A driven wheel turns with this shaft between two bearings. The datum is the wheel's middle; positive is away from the vehicle.

- Hub: from −20 to +20 mm, 15.04 mm bore, with a 5 mm keyway.
- Bearings: type 6002, 15 mm bore, from 54 to 63 mm on both sides.
- Loose sleeves, 20 mm outside: from −54 to −20 mm and from −76.5 to −63 mm.
- Belt pulley: 25 mm wide, centred at −89 mm, 15 mm bore, 5 mm keyway. It must come off by hand.

Hub, sleeves, inboard bearing and pulley must be clamped together endways. Peak torque is 21.6 N m, with a belt pull of 771 N. The wheel carries 535 N upward and 262 N sideways at its 82.5 mm radius. Eight shafts a year.

The clamped parts slide on from the inboard end against one collar, 20 mm in diameter, from 20 to 54 mm. The collar also locates the outboard bearing. An M10 thread at the other end takes a nut that clamps the whole row. The shaft ends at −119 mm, about 2 mm beyond the nut.

The pulley seat stops 0.5 mm inside the pulley, so the nut's washer presses on the pulley alone.

I turn it from C45 and grind the seats: 15.01 mm for the bearings and 14.98 mm for the pulley, which then slides off by hand. Keyways 5 mm wide and 3 mm deep are milled for the hub, 32 mm long, and the pulley, 20 mm long.

The seats meet the collar, at 20 and 54 mm, in a radius of 0.25 mm, held between 0.2 and 0.3 mm. A grinding wheel can't cut a sharp corner, and a sharp corner is where a turning shaft starts to crack. The 6002 clears no more than 0.3 mm; the hub's bore has a 0.5 mm chamfer, which clears it too.

The hub keyway is the section to check. The wheel load gives 535 × 117 / 4 = 15.6 N m and the side push adds 10.8 N m. Over 259 mm³ that is 102 MPa in bending, before notch effects; belt pull relieves it.

The part in CadQuery (millimetres):

```python
"""Axle."""

import math
import cadquery as cq

BEARINGS = {"6002": (15, 32, 9, 20.4, 25.5)}  # bore, outside, width, inner ring, outer ring's bore
LEAD = 0.5
RING_FIT = 0.01  # interference under a bearing ring
CORNER_R = 0.25  # where a ground seat meets the collar, 0.2 to 0.3; the 6002 clears 0.3
HUB_W = 40
AXLE_D = 15
SLEEVE_D = 20
FORK_IN = 54
FORK_T = 12
FORK_OUT = FORK_IN + FORK_T
JOURNAL_END = FORK_IN + BEARINGS["6002"][2]
KEY_B = 5
KEY_SINK = 3
HUB_KEY_L = 32
PULLEY_KEY_L = 20
BELT_X = -89
PULLEY_W = 25
PULLEY_BACK = BELT_X - PULLEY_W / 2
STUD_D, STUD_END, RELIEF_D, RELIEF_W = 10, -119, 7.7, 3  # threaded end, and the relief behind its thread
SEAT_END = PULLEY_BACK + 0.5


def turned(outline):
    """The solid turned about z from a half section through (radius, z) corners."""
    return cq.Workplane("XZ").polyline(outline).close().revolve(360, (0, 0, 0), (0, 1, 0))


SEAT_D, PULLEY_SEAT_D, CENTRE_D = AXLE_D + RING_FIT, AXLE_D - 0.02, 3  # the pulley slides off by hand
STUD_OUTLINE = [(0, STUD_END), (STUD_D / 2 - 1, STUD_END), (STUD_D / 2, STUD_END + 1), (STUD_D / 2, SEAT_END - RELIEF_W), (RELIEF_D / 2, SEAT_END - RELIEF_W),
                (RELIEF_D / 2, SEAT_END), (PULLEY_SEAT_D / 2 - LEAD, SEAT_END), (PULLEY_SEAT_D / 2, SEAT_END + LEAD)]
AXLE_KEYWAYS = [(0, HUB_KEY_L, KEY_B, AXLE_D / 2 - KEY_SINK), (BELT_X, PULLEY_KEY_L, KEY_B, AXLE_D / 2 - KEY_SINK)]  # middle, length, width, floor
SEAT_START = -JOURNAL_END - 2
AXLE_OUTLINE = STUD_OUTLINE + [(PULLEY_SEAT_D / 2, SEAT_START), (SEAT_D / 2, SEAT_START + LEAD), (SEAT_D / 2, HUB_W / 2), (SLEEVE_D / 2, HUB_W / 2), (SLEEVE_D / 2, FORK_IN), (SEAT_D / 2, FORK_IN),
                               (SEAT_D / 2, FORK_OUT + 1 - LEAD), (SEAT_D / 2 - LEAD, FORK_OUT + 1), (0, FORK_OUT + 1)]


def key_seat(middle, floor):
    return cq.Plane(origin=(floor, 0, middle), xDir=(0, 0, 1), normal=(1, 0, 0))


centres = (STUD_END, AXLE_OUTLINE[-1][1])

shaft = (
    turned(AXLE_OUTLINE)
    .edges()
    .filter(lambda e: e.geomType() == "CIRCLE" and e.radius() < SLEEVE_D / 2 - 1 and HUB_W / 2 - 0.01 < e.Center().z < FORK_IN + 0.01)
    .fillet(CORNER_R)
)
for z in centres:
    shaft = shaft.cut(cq.Workplane(obj=cq.Solid.makeCone(CENTRE_D / 2, 0, CENTRE_D / 2 / math.tan(math.radians(30)), cq.Vector(0, 0, z), cq.Vector(0, 0, -z))))
for middle, length, width, floor in AXLE_KEYWAYS:
    shaft = shaft.cut(cq.Workplane(key_seat(middle, floor)).slot2D(length, width).extrude(width))

result = shaft
```
